- Closes the hub of a small toy drone over its circuit board and carries the 7 g camera pod through crashes.
- Datum: hub centre on the joint with the frame; z up, nose to -x.
- Frame: four 1.7 x 5 mm screws from above, at radius 22.8 on the diagonals. Two 1.4 mm pegs at radius 17.7, at 135° and 315°, rise to z 1.8.
- Board: top at z 0.4. It is pushed upwards when motors are plugged in below.
- Infrared lamp: 3 mm, axis z 2.0, tip at x -18.9. Switch: 8.5 mm wide, top z 4.1, face at x 17.1.
- Pressure sensor: top z 1.4 at (0, -8.3), under 4 x 4 x 3 mm foam squeezed to 2.1.
- Pod: flat sole at z 6.4. Its hollow foot, 7 x 9.2 mm at x -2, has a 1.5 mm toe and slides 1.6 mm forward. Screws come up at (5, ±7).
- 100,000 a year, visible from above.

A 1 mm ABS shell, injection moulded and drawn straight up, does the job, provided nothing undercuts. So the lamp and the switch get notches that open at the bottom edge, which also lets the cover drop over them. The hood over the switch leans at the wall's 1.5° and stands 0.05 mm inside it. An upright face at radius 17.95 would overhang the wall by 0.05 mm beside the notch, and undercut.

The roof is flat in the middle, for the pod's sole, and falls away to four lobes with the corner screws. Rooms of 3.7 mm would be wide enough for the heads, but would leave the lobes solid and about 2.6 mm thick on each side, and they would sink where it shows. So the rooms are 7 mm wide, with square inner ends at radius 20.95, which leaves walls of about 1 mm. The opening for the pod's foot is 8.8 x 9.5 mm: the toe drops in, slides forward and ends about 1.4 mm under the roof. Two 2 mm holes behind it take the screws that keep it there.

Two posts reach down to 0.1 mm above the board. They swallow the pegs and back the board when a plug is pushed home. A block under the roof ends at z 3.5, which squeezes the sensor's foam to the 2.1 mm wanted.

The gate's scar sits in a 0.9 mm deep well on the roof, where the pod hides it.

The model, in FreeCAD:

```python
"""Hub cover, where it sits in the drone: z = 0 is the ground, and the joint with the frame is at z = 19.2."""

import math
import FreeCAD as App
import Part
from FreeCAD import Vector

WALL = 1.0
DRAFT = 1.0
PLAY = 0.1  # a side, between mouldings
ROTORS = {"rear right": (45, -1, -23), "front right": (135, 1, 60), "front left": (225, -1, -48), "rear left": (315, 1, 45)}
DECK, KEEL = 19.2, 15.2  # the frame's top and bottom faces; the cover stands on the top one
HUB_BLEND = 5
SCREW_R, SCREW_SEAT = 22.8, 20.3
SCREW_HOLE_D = 2.0
SCREW_ROOM_D = 3.7  # what the head needs; half of it sets the room's inner end
SCREW_ROOM_W = 7  # leaves the lobe's sides 1 mm thick, so that they don't sink
COVER_R, LOBE_HALF, LOBE_END_R = 18, 4.5, 24.6
COVER_TOP, COVER_FLAT_R = 25.6, 10.3
COVER_CROWN = [(COVER_FLAT_R, COVER_TOP), (COVER_R, 23.7), (26, 20.2)]  # radius, height
SCALLOP_Y, SCALLOP_Z, SCALLOP_ANGLE = 14, 24.9, 34
RIB_W, RIB_FROM, RIB_TO = 4, (14.8, 25.4), (21.3, 23)
HOOD_W, HOOD_FROM, HOOD_TOP = 11, 13, 24.6
COVER_EDGE = 0.6
WELL_Y, WELL_D, WELL_DEEP = 8.3, 2.2, 0.9  # the gate's scar is sunk in it, under the pod
BOARD_T = 0.8
BOARD_Z = 18.8
BOARD_TOP = BOARD_Z + BOARD_T
PEG_R = 17.7
PEG_D = 1.4
PEG_POST_D = 2.8
PEG_HOLE_D = PEG_D + 0.2
POST_CORE_L = 3.5
PEGGED = slice(1, 4, 2)
BARO_AT, BARO_H = (0, -8.3), 1
SENSOR_FOAM, SENSOR_FOAM_GAP, FOAM_CORNER = (4, 4, 3), 2.1, 0.6  # squeezed 30 % between the pressure sensor and a seat in the cover
SWITCH_W, SWITCH_DEEP, SWITCH_H, SWITCH_FACE = 8.5, 3.5, 3.7, 17.1
EMITTER_D, EMITTER_L, EMITTER_TIP, EMITTER_Z = 3, 5.2, -18.9, 21.2
SPIGOT_X = -2
SPIGOT_L = 7
SPIGOT_W = 9.2
SPIGOT_SLIDE = 1.6
MOUNT_X = 5
MOUNT_Y = 7
MOUNT_SCREWS = [(MOUNT_X, -MOUNT_Y), (MOUNT_X, MOUNT_Y)]


def slope(angle):
    return math.tan(math.radians(angle))


def corners(radius=0, z=0):
    """One place on each arm, with x pointing outward."""
    return [
        App.Placement(Vector(0, 0, 0), App.Rotation(Vector(0, 0, 1), bearing)) * App.Placement(Vector(radius, 0, z), App.Rotation())
        for bearing, _, _ in ROTORS.values()
    ]


def star(radius, half, end, blend, z):
    """A disc with four arms, blended where they meet."""
    # the blend's centre, and where the blend touches the disc
    cy = half + blend
    cx = math.sqrt((radius + blend) ** 2 - cy ** 2)
    tx, ty = cx * radius / (radius + blend), cy * radius / (radius + blend)
    middle = (math.atan2(cy, cx) + 2.5 * math.pi) / 2
    mx, my = cx + blend * math.cos(middle), cy + blend * math.sin(middle)
    diagonal = radius * math.sqrt(0.5)
    outline = [
        (tx, -ty), (mx, -my), (cx, -half), (end, -half), (end, half),
        (cx, half), (mx, my), (tx, ty), (diagonal, diagonal), (ty, tx),
    ]
    edges = []
    for place in corners(0, z):
        p = [place.multVec(Vector(x, y, 0)) for x, y in outline]
        edges += [
            Part.Arc(p[0], p[1], p[2]).toShape(),
            Part.LineSegment(p[2], p[3]).toShape(),
            Part.LineSegment(p[3], p[4]).toShape(),
            Part.LineSegment(p[4], p[5]).toShape(),
            Part.Arc(p[5], p[6], p[7]).toShape(),
            Part.Arc(p[7], p[8], p[9]).toShape(),
        ]
    return Part.Wire(edges)


def cover_body(inset=0.0):
    """The cover as a solid, or the room that lies inset inside it."""
    end = SCREW_R - SCREW_ROOM_D / 2 - inset * 0.9 if inset else LOBE_END_R
    plans = []
    for z in (DECK, COVER_TOP + 1):
        lean = (z - DECK) * slope(1.5 * DRAFT)
        half = LOBE_HALF - inset - lean
        plans.append(star(COVER_R - inset - lean, half, end - lean, HUB_BLEND + inset + lean - 2.5 * bool(inset), z))

    crown = [Vector(r, 0, z - inset) for r, z in COVER_CROWN]
    arc = Part.Arc(*crown).toShape()
    rest = Part.makePolygon([crown[-1], Vector(crown[-1].x, 0, KEEL), Vector(0, 0, KEEL), Vector(0, 0, crown[0].z), crown[0]])
    roof = Part.Face(Part.Wire([arc] + rest.Edges)).revolve(Vector(0, 0, 0), Vector(0, 0, 1), 360)
    for side in (1, -1):
        scallop = Part.makeBox(60, 60, 20, Vector(-30, -30, 0))
        scallop.Placement = App.Placement(
            Vector(0, side * SCALLOP_Y, SCALLOP_Z - inset / math.cos(math.radians(SCALLOP_ANGLE))),
            App.Rotation(Vector(1, 0, 0), -side * SCALLOP_ANGLE),
        )
        roof = roof.cut(scallop)

    body = Part.makeLoft(plans, True, True).common(roof).removeSplitter()
    if not inset:
        walls = [
            f for f in body.Faces
            if min(v.Z for v in f.Vertexes) < DECK + PLAY < max(v.Z for v in f.Vertexes)
            and math.hypot(f.CenterOfMass.x, f.CenterOfMass.y) < LOBE_END_R - PLAY
        ]
        rim = [e for f in walls for e in f.Edges if min(v.Z for v in e.Vertexes) > DECK + PLAY]
        body = body.makeFillet(COVER_EDGE, rim)
    return body


def cover_notches(reach=COVER_R + 1):
    """Notches for the infrared emitter and the switch, open below."""
    r = EMITTER_D / 2 + PLAY
    sides = Part.makePolygon([
        Vector(-reach, -r, EMITTER_Z),
        Vector(-reach, -r - 0.12, DECK),
        Vector(-reach, r + 0.12, DECK),
        Vector(-reach, r, EMITTER_Z),
    ])
    arch = Part.Arc(Vector(-reach, r, EMITTER_Z), Vector(-reach, 0, EMITTER_Z + r), Vector(-reach, -r, EMITTER_Z)).toShape()
    emitter = Part.Face(Part.Wire(sides.Edges + [arch])).extrude(Vector(reach + EMITTER_TIP + EMITTER_L, 0, 0))

    half, top = SWITCH_W / 2 + 2 * PLAY, BOARD_TOP + SWITCH_H + 3 * PLAY
    outline = Part.makePolygon([
        Vector(reach, -half - 0.22, DECK),
        Vector(reach, half + 0.22, DECK),
        Vector(reach, half, top),
        Vector(reach, -half, top),
        Vector(reach, -half - 0.22, DECK),
    ])
    switch = Part.Face(outline).extrude(Vector(SWITCH_FACE - SWITCH_DEEP - 0.2 - reach, 0, 0))
    return [emitter, switch]


def make_hub_cover():
    outline = [(RIB_FROM[0] - 0.9, RIB_FROM[1] - 1), RIB_FROM, RIB_TO, (RIB_TO[0], RIB_TO[1] - 1.5)]
    points = [Vector(x, -RIB_W / 2, z) for x, z in outline]
    rib = Part.Face(Part.makePolygon(points + points[:1])).extrude(Vector(0, RIB_W, 0))
    rib_edges = [e for e in rib.Edges if abs(e.CenterOfMass.z - (RIB_FROM[1] + RIB_TO[1]) / 2) < 1e-4]
    rib = rib.makeFillet(0.3, rib_edges)
    ribs = [rib.transformed(place.toMatrix()) for place in corners()]

    # its face leans as the wall does, just inside it, so that it doesn't undercut
    low, high = (COVER_R - 0.05 - (z - DECK) * slope(1.5 * DRAFT) for z in (HOOD_TOP - 1.6, HOOD_TOP))
    hood = Part.makeCone(low, high, 1.6, Vector(0, 0, HOOD_TOP - 1.6))
    hood = hood.common(Part.makeBox(COVER_R, HOOD_W, 1.6, Vector(HOOD_FROM, -HOOD_W / 2, HOOD_TOP - 1.6)))

    # they take the frame's pegs, and back the board when a motor is plugged in
    post_room = cover_body(WALL / 2)
    posts = [
        Part.makeCone(PEG_POST_D / 2 + 0.35, PEG_POST_D / 2 + 0.45, COVER_TOP - BOARD_TOP, place.Base).common(post_room)
        for place in corners(PEG_R, BOARD_TOP + PLAY)[PEGGED]
    ]

    well = Part.makeCylinder(WELL_D / 2 + WALL, WALL, Vector(0, WELL_Y, COVER_TOP - WALL - WELL_DEEP))

    foam_z = BOARD_TOP + BARO_H + SENSOR_FOAM_GAP
    foam_l, foam_w = SENSOR_FOAM[:2]
    seat = Part.makeBox(foam_l, foam_w, COVER_TOP - WALL / 2 - foam_z, Vector(BARO_AT[0] - foam_l / 2, BARO_AT[1] - foam_w / 2, foam_z))
    seat = seat.makeFillet(FOAM_CORNER, [e for e in seat.Edges if e.BoundBox.ZLength > 1])

    cover = cover_body().fuse(ribs + [hood]).removeSplitter()
    cover = cover.cut(cover_body(WALL))
    cover = cover.fuse(posts + [well, seat]).removeSplitter()

    cuts = [
        Part.makeCone(PEG_HOLE_D / 2, PEG_HOLE_D / 2 - POST_CORE_L * slope(DRAFT), POST_CORE_L, place.Base)
        for place in corners(PEG_R, BOARD_TOP)[PEGGED]
    ]
    cuts += cover_notches()
    screw_room = Part.makeBox(2 * SCREW_ROOM_D, SCREW_ROOM_W, COVER_TOP - SCREW_SEAT, Vector(0, -SCREW_ROOM_W / 2, 0))
    cuts += [screw_room.transformed(place.toMatrix()) for place in corners(SCREW_R - SCREW_ROOM_D / 2, SCREW_SEAT)]
    cuts += [Part.makeCylinder(SCREW_HOLE_D / 2, SCREW_SEAT - DECK, place.Base) for place in corners(SCREW_R, DECK)]
    cuts.append(Part.makeCylinder(WELL_D / 2, WELL_DEEP, Vector(0, WELL_Y, COVER_TOP - WELL_DEEP)))

    # the opening for the pod's foot, and the holes for its screws
    length, width = SPIGOT_L + SPIGOT_SLIDE + 2 * PLAY, SPIGOT_W + 3 * PLAY
    cuts.append(Part.makeBox(length, width, WALL, Vector(SPIGOT_X + SPIGOT_SLIDE / 2 - length / 2, -width / 2, COVER_TOP - WALL)))
    cuts += [Part.makeCylinder(SCREW_HOLE_D / 2, WALL, Vector(x, y, COVER_TOP - WALL)) for x, y in MOUNT_SCREWS]

    return cover.cut(cuts).removeSplitter()


result = make_hub_cover()
Part.show(result)
```
